A ground roller carries the cutting head of a mower and sets its height. At each end it needs a fixed pin on which its bearing sits.

Measure from the roller's end face. The ball bearing, 20 × 47 × 14 mm, lies flush with that face and reaches 14 mm inward; its inner ring is 28.6 mm across at the shoulder. Behind it the roller is open to 40 mm diameter. Outside, the supporting arm is 5 mm plate with an 11 mm hole on the axis, and its near face stands 11 mm away. The roller must come off without spreading the arms.

One pin may carry 1.15 kN, and three times that over bumps. The roller runs in mud and wet grass. 240 pins a year.

Both arms are fixed, so the pin may not reach into them. It ends at the arm's inner face, and an M10 screw from outside draws it tight. With both screws out, the roller drops free.

The bearing's seat is 20.01 mm, a light press fit, and runs 4 mm past the ring. A collar of 28 mm fills the 11 mm to the arm. It's just smaller than the inner ring's shoulder, so it doesn't rub the seal.

Over a bump, 3.4 kN acts 7 mm from the collar: 24 Nm, or 33 MPa in the seat, with the tapped hole allowed for. At the arm the moment is 61 Nm, which takes 4.4 kN of clamping over the collar's radius. The bump also pushes the collar sideways on the arm, and as the screw has play in its 11 mm hole, only friction holds it there: at 0.15 that takes 23 kN. An M10 screw of class 8.8, tightened to 48 Nm, gives about 28 kN. The thread is 18 mm deep. I turn the pin from C45 in two chuckings and zinc plate it, with the seat masked.

The part in FreeCAD (millimetres):

```python
"""Roller pin."""

import FreeCAD as App
import Part
from FreeCAD import Vector

PITCH = {3: 0.5, 5: 0.8, 6: 1, 8: 1.25, 10: 1.5, 12: 1.75, 14: 2, 20: 1.5, 22: 1.5, 36: 2}
JOURNAL = 0.01
B6204 = (20, 28.6, 47, 14)
ROLLER_HALF = 385
ROLLER_ARM_Y = 396


def turned(*corners):
    """A body of revolution about z through corners (diameter, z); a third number chamfers that corner."""
    spots, points = [Vector(c[0] / 2, 0, c[1]) for c in corners], []
    for k, (c, spot) in enumerate(zip(corners, spots)):
        ways = [(spots[k - 1] - spot).normalize(), (spots[(k + 1) % len(spots)] - spot).normalize()]
        points += [spot + way * c[2] for way in ways] if len(c) == 3 else [spot]
    profile = Part.Face(Part.makePolygon(points + points[:1]))
    return profile.revolve(Vector(0, 0, 0), Vector(0, 0, 1), 360)


def end_hole(d, z, way, depth):
    """A tapped centre hole with its drill's run-out and point."""
    core, floor = round(d - PITCH[d] + 0.01, 1), z + way * (depth + 3 * PITCH[d])
    return turned((0, z), (d, z), (d, z + way * depth), (core, z + way * depth), (core, floor), (0, floor + way * 0.3 * core))


d, end = B6204[0] + JOURNAL, ROLLER_ARM_Y - ROLLER_HALF
pin = turned((0, -18), (d, -18, 1), (d, 0), (28, 0, 0.5), (28, end, 0.5), (0, end))
pin = pin.cut(end_hole(10, end, -1, 18))

result = pin
Part.show(result)
```
